This part fixes the right front leg of a spraying drone, a 25 mm tube with a 5.3 mm cross hole 36 mm from its end, to the flat underside of the hull. In hull axes (x right, y forward, z up, mm) the underside is z -55, with clearance holes for M5 screws coming down at (168, 292), (164, 346) and (136, 318); the tube's end is centred on (169, 324, -62), and from there the leg runs down, 22° forward and 9° outward from the hull's normal. The cross hole points outward, 8° up and 2° to the rear. A hard landing brings 460 N up the leg and 35 N m of bending; 40,000 are needed a year, and each is washed daily after contact with farm chemicals.

The leg arrives 23° off square to its seat, so the part is a slanted sleeve growing out of a flat flange. Die casting in A380 gives both in one piece, drawn along the leg. The alloy contains copper and would pit under farm chemicals, so the part is painted.

The sleeve is 52 mm long and bored to 25.5 mm after casting, because the cast hole needs draft. Its outside grows from 31 mm at the mouth to about 33 mm near the flange. Even at the cross hole, 35 N m over about 1,400 mm³ gives only 25 MPa.

Above the bore, the hole narrows to 21 mm. The tube's end stops on that ledge, so landing loads go straight into metal and the cross bolt only keeps the leg in. Two flats, 30 mm apart, seat the bolt's head and nut.

The flange is 7 mm thick and follows the three screws with a 10 mm margin. The screws thread into it from inside the hull, so no nuts are needed.

The part in CadQuery (millimetres):

```python
"""Front leg socket right. The origin is the middle of the tube's end, and z runs up along the leg, not along the hull's normal."""

import math
import cadquery as cq

DRAFT = 1
CAST_DRAFT = 1.5
RAIL_SLOPE, RAIL_LEVEL = 11, 561
FLOOR = -55
FOOT_X = 231
SKID_Z = 21
HOOP_LEAN = 8.5
HOOP_D = 25
HOOP = [(306, 438), (368, 112)]
SOCKET_L = 52
SOCKET_D = 34
SOCKET_BORE = 25.5
SOCKET_FLANGE = 7
SOCKET_BOLT = 36
SOCKET_SCREWS = [(168, 292), (164, 346), (136, 318)]
Z = cq.Vector(0, 0, 1)


def tan(degrees):
    return math.tan(math.radians(degrees))


def rod(at, along, d, length, draft):
    return cq.Solid.makeCone(d / 2, d / 2 - length * tan(draft), length, at, along)


def spun(profile):
    """A profile of (radius, z) revolved about z."""
    return cq.Workplane("XZ").polyline(profile).close().revolve(360, (0, 0, 0), (0, 1, 0))


BODY = cq.Location(cq.Vector(0, 0, RAIL_LEVEL), cq.Vector(1, 0, 0), -RAIL_SLOPE)


def hoop_point(y, z):
    return cq.Vector(FOOT_X - (z - SKID_Z) * tan(HOOP_LEAN), y, z)


def socket_axes():
    """x lies along the cross bolt, square to the hoop."""
    top, knee = (hoop_point(*p) for p in HOOP)
    return cq.Location(cq.Plane(top, cq.Vector(1, 0, tan(HOOP_LEAN)), top - knee))


def socket_seat():
    """The frame's underside, in a socket's axes."""
    return socket_axes().inverse * BODY * cq.Location(cq.Vector(0, 0, FLOOR))


frame = socket_seat()
seat = cq.Plane(frame)
up = seat.zDir
middle = Z * (seat.origin.dot(up) / up.z)
flange_draft = round(math.degrees(up.getAngle(Z))) + 3

# tube, cut off at the frame's underside
socket = cq.Workplane(obj=rod(Z * -SOCKET_L, Z, SOCKET_D - 3, SOCKET_L + 30, -DRAFT))
socket = socket.cut(cq.Workplane(seat).rect(1500, 1500).extrude(100))

# flange
flange = (
    cq.Workplane(seat)
    .polyline(SOCKET_SCREWS)
    .close()
    .offset2D(10)
    .extrude(-SOCKET_FLANGE, taper=flange_draft)
    .union(cq.Workplane(obj=rod(middle, up * -1, SOCKET_D + 6, SOCKET_FLANGE, flange_draft)))
)
socket = socket.union(flange)

# bore for the hoop, and the narrower cast opening above it
r = SOCKET_BORE / 2
socket = socket.cut(cq.Workplane(obj=rod(Z * -1, Z, HOOP_D - 4, 30, CAST_DRAFT)))
socket = socket.cut(spun([(0, -SOCKET_L - 1), (r, -SOCKET_L - 1), (r, 0), (0, r * tan(31))]))

# cross bolt, with a spot face at each end
bolt = cq.Workplane("YZ", origin=(0, 0, -SOCKET_BOLT))
socket = socket.cut(bolt.circle(5.3 / 2).extrude(SOCKET_D / 2 + 1, both=True))
for k in (1, -1):
    spot_face = cq.Workplane("YZ", origin=(k * 15, 0, -SOCKET_BOLT)).circle(6).extrude(k * 3)
    socket = socket.cut(spot_face)

# M5 threads in the flange
lead = 0.8
wide, r = 5 / 2, 4.2 / 2
tap_depth = SOCKET_FLANGE + 2
depth = tap_depth + 2 * lead
tapped = spun(
    [(0, 1), (wide, 1), (wide, -tap_depth), (r, -tap_depth), (r, -depth), (0, -depth - r * tan(31))]
).val()
for x, y in SOCKET_SCREWS:
    socket = socket.cut(cq.Workplane(obj=tapped.moved(frame * cq.Location(cq.Vector(x, y, 0)))))

result = socket
```
